A small gear shaft in the robot's elbow runs in a ball bearing, 10×30×14, set in an aluminium plate. Something has to keep the bearing's outer ring down.

Take the shaft's centre and the plate's face as datum. The ring stands 0.15 mm above the face. A gear hub of 17 mm diameter turns on the shaft, and the gear itself, 96 mm across, runs 6 mm above the ring. The plate's face is free within 50 mm of the shaft, except for a 50 mm bore centred 60 mm away and, on the same side, an M5 thread 26 mm away. You may put threads up to 9 mm deep in the plate.

The hypoid pinion on this shaft pushes with up to 3.6 kN along it, in either direction. Everything lies in gear oil. 1,500 a year.

Only 6 mm lie between the bearing and the turning gear, and that sets the thickness. A 3 mm plate under low button heads of 2.2 mm leaves 0.8 mm of air.

The piece is flat, so it is laser-cut from S355, deburred and oiled. The 24 mm hole covers the outer ring by 3 mm all round and clears the turning hub by 3.5 mm. Because the ring stands proud, the plate presses on it and not on the face around it.

Three M4 screws on a 40 mm circle share the thrust: 3.6/3 = 1.2 kN each. The outline is a triangle with 16 mm corner radii, which puts metal round the screws and reaches only 26 mm from the shaft. A flat side faces the neighbouring bore and thread, and clears them by 14 and 2 mm.

CAD program (build123d, mm):

```python
"""J4 retainer. The shaft's centre is the origin; z = 0 is the underside, which lies on the bearing ring, 0.15 above the plate's face.
Seen from the gear, the 50 mm bore lies at 55 degrees from x, and the M5 thread at 68."""

import math
from collections import namedtuple
from build123d import *

STOCK = 3
LEAD_IN = 0.4


def way(side):
    return Vector(*[(1 if side[0] == "+" else -1) * (axis == side[1]) for axis in "XYZ"])


def spot(side, level, at=(0, 0)):
    place = list(at[:2])
    place.insert("XYZ".index(side[1]), level)
    return Vector(*place)


def seat(side, level, at=(0, 0), turn=0):
    """A frame on a face, its z out of the face, its x along the first of the two other axes."""
    return Location(Plane(spot(side, level, at), spot(side, 0, (1, 0)), way(side))) * Rot(0, 0, turn)


def polar(r, angle, centre=(0, 0)):
    return centre[0] + r * math.cos(math.radians(angle)), centre[1] + r * math.sin(math.radians(angle))


def bolt_circle(d, count, first=0, centre=(0, 0)):
    return [polar(d / 2, first + 360 * k / count, centre) for k in range(count)]


def oblong(a0, a1, b0, b1, r=0):
    return [(a0, b0, r), (a1, b0, r), (a1, b1, r), (a0, b1, r)]


def rounded(corners):
    """For each corner (a, b, radius) of a polygon: start, middle and end of its arc, and the radius, negative where it turns right."""
    arcs = []
    for k, corner in enumerate(corners):
        here, r = Vector(*corner[:2]), corner[2] if len(corner) > 2 else 0
        back, on = ((Vector(*corners[(k + step) % len(corners)][:2]) - here).normalized() for step in (-1, 1))
        half = math.radians(back.get_angle(on)) / 2
        points = [here + back * (r / math.tan(half)), here + (back + on).normalized() * (r / math.sin(half) - r), here + on * (r / math.tan(half))] if r else [here] * 3
        arcs.append((*[(p.X, p.Y) for p in points], math.copysign(r, on.cross(back).Z)))
    return arcs


def sketch(side, level, corners):
    """A polygon with rounded corners on a side, facing outward."""
    arcs, edges = [[spot(side, level, p) for p in arc[:3]] for arc in rounded(corners)], []
    for (start, middle, end), (following, _, _) in zip(arcs, arcs[1:] + arcs[:1]):
        if (end - start).length > 1e-6:
            edges.append(Edge.make_three_point_arc(start, middle, end))
        if (following - end).length > 1e-6:
            edges.append(Edge.make_line(end, following))
    face = Face(Wire(edges))
    return face if face.normal_at().dot(way(side)) > 0 else sketch(side, level, corners[::-1])


def prism(axis, start, end, corners):
    return Solid.extrude(sketch("+" + axis, start, corners), way("+" + axis) * (end - start))


def rod(axis, start, end, d, at=(0, 0)):
    return Solid.make_cylinder(d / 2, abs(end - start), Plane(seat("+" + axis, min(start, end), at)))


Flat = namedtuple("Flat", "what side level box cutter rise root", defaults=(63, STOCK, 0))  # box: a0, a1, b0, b1 that the cutter sweeps; rise: metal above the face; root: its corner radius
Bore = namedtuple("Bore", "what side level floor d spots fit cored", defaults=(False, 0))
Pocket = namedtuple("Pocket", "what side level floor corners")
PITCH = {2.5: 0.45, 3: 0.5, 4: 0.7, 5: 0.8, 6: 1, 8: 1.25, 10: 1.5, 12: 1.75, 16: 2, 20: 1.5}  # ISO coarse; M20 x 1.5 for glands
FINE_PITCH = {8: 1, 10: 1, 12: 1, 16: 1.5}  # DIN 908 plugs, grease nipples, panel fittings and the sight glass
DRILL_POINT = 140


def pitch_of(holes):
    return (FINE_PITCH if holes.fine else PITCH)[holes.d]


def drilled(holes):
    """Diameter and full depth of the drill for these holes."""
    if holes.kind == "tap":
        return round(holes.d - pitch_of(holes) + 0.01, 1), holes.depth + (3.6 if holes.through else 2) * pitch_of(holes)
    if holes.kind == "ream":
        return round(holes.d - 0.2, 1), holes.depth + 1.5
    return holes.d, holes.depth + (0.5 if holes.kind == "drill" else 0)


def cutters(cut):
    axis, out = cut.side[1], 1 if cut.side[0] == "+" else -1
    if isinstance(cut, Flat):
        sweep = prism(axis, cut.level, cut.level + out * (cut.rise + 1), oblong(*cut.box, cut.cutter / 2))
        return [sweep.fillet(cut.root, sweep.faces().sort_by(Axis((0, 0, 0), way(cut.side)))[0].edges()) if cut.root else sweep]
    if isinstance(cut, Pocket):
        return [prism(axis, cut.floor, cut.level + out, cut.corners)]
    if isinstance(cut, Bore):
        depth, r, lead = abs(cut.level - cut.floor), cut.d / 2, LEAD_IN * cut.fit
        section = [(0, -depth), (r, -depth), *[(r, -lead), (r + lead, 0)] * cut.fit, (r + lead, 1), (0, 1)]
    elif cut.kind == "spotface":
        section = oblong(0, cut.d / 2, 0, cut.depth)
    else:
        d, depth = drilled(cut)
        full = cut.depth + 2 * pitch_of(cut) if cut.through else cut.depth
        section = [(0, -depth - d / 2 / math.tan(math.radians(DRILL_POINT / 2))), (d / 2, -depth), *[(d / 2, -full), (cut.d / 2, -full)] * (d < cut.d), (cut.d / 2, 1), (0, 1)]
    tool = Solid.revolve(sketch("+Y", 0, section), 360, Axis.Z)
    return [tool.moved(seat(cut.side, cut.level, at)) for at in cut.spots]


def machine(cuts, frame=Location()):
    """Cuts the listed features, one after another, from the part that is being built."""
    for cut in cuts:
        add([tool.moved(frame) for tool in cutters(cut)], mode=Mode.SUBTRACT, clean=False)


J4_RETAINER_SCREWS, J4_RETAINER_CORNERS = (bolt_circle(d, 3, 115) for d in (40, 84))
Sheet = namedtuple("Sheet", "t outline holes windows bends cuts", defaults=((), (), (), ()))
K_FACTOR = 0.38


def allowance(t, angle):
    return math.radians(abs(angle)) * t * (1 + K_FACTOR)


def leg(sheet, count):
    """Where the flat lies after so many bends."""
    frame = Location()
    for x, angle in sheet.bends[:count]:
        centre = 2 * sheet.t if angle > 0 else -sheet.t
        frame = frame * Pos(x, 0, centre) * Rot(0, -angle, 0) * Pos(-x - allowance(sheet.t, angle), 0, -centre)
    return frame


def folded(sheet):
    with BuildPart() as flat:
        extrude(sketch("+Z", 0, sheet.outline), sheet.t)
        for cutout in [rod("Z", -1, sheet.t + 1, d, (x, y)) for x, y, d in sheet.holes] + [prism("Z", -1, sheet.t + 1, window) for window in sheet.windows]:
            add(cutout, mode=Mode.SUBTRACT)
        machine(sheet.cuts)
    if not sheet.bends:
        return flat.part
    starts, ends = [-999] + [x + allowance(sheet.t, angle) for x, angle in sheet.bends], [x for x, _ in sheet.bends] + [999]
    with BuildPart() as part:
        for k, (start, end) in enumerate(zip(starts, ends)):
            strip = (flat.part & prism("Z", -1, sheet.t + 1, oblong(start, end, -999, 999))).solid()
            add(strip.moved(leg(sheet, k)))
            for x, angle in sheet.bends[k:k + 1]:
                hinge = Axis((x, 0, 2 * sheet.t if angle > 0 else -sheet.t), (0, -angle, 0))
                add(Solid.revolve(strip.faces().sort_by(Axis.X)[-1], abs(angle), hinge).moved(leg(sheet, k)))
    return part.part


def sized(d, spots):
    return [(*at, d) for at in spots]


J4_RETAINER = Sheet(3, [(*at, 16) for at in J4_RETAINER_CORNERS], [(0, 0, 24), *sized(4.5, J4_RETAINER_SCREWS)])

result = folded(J4_RETAINER)
```
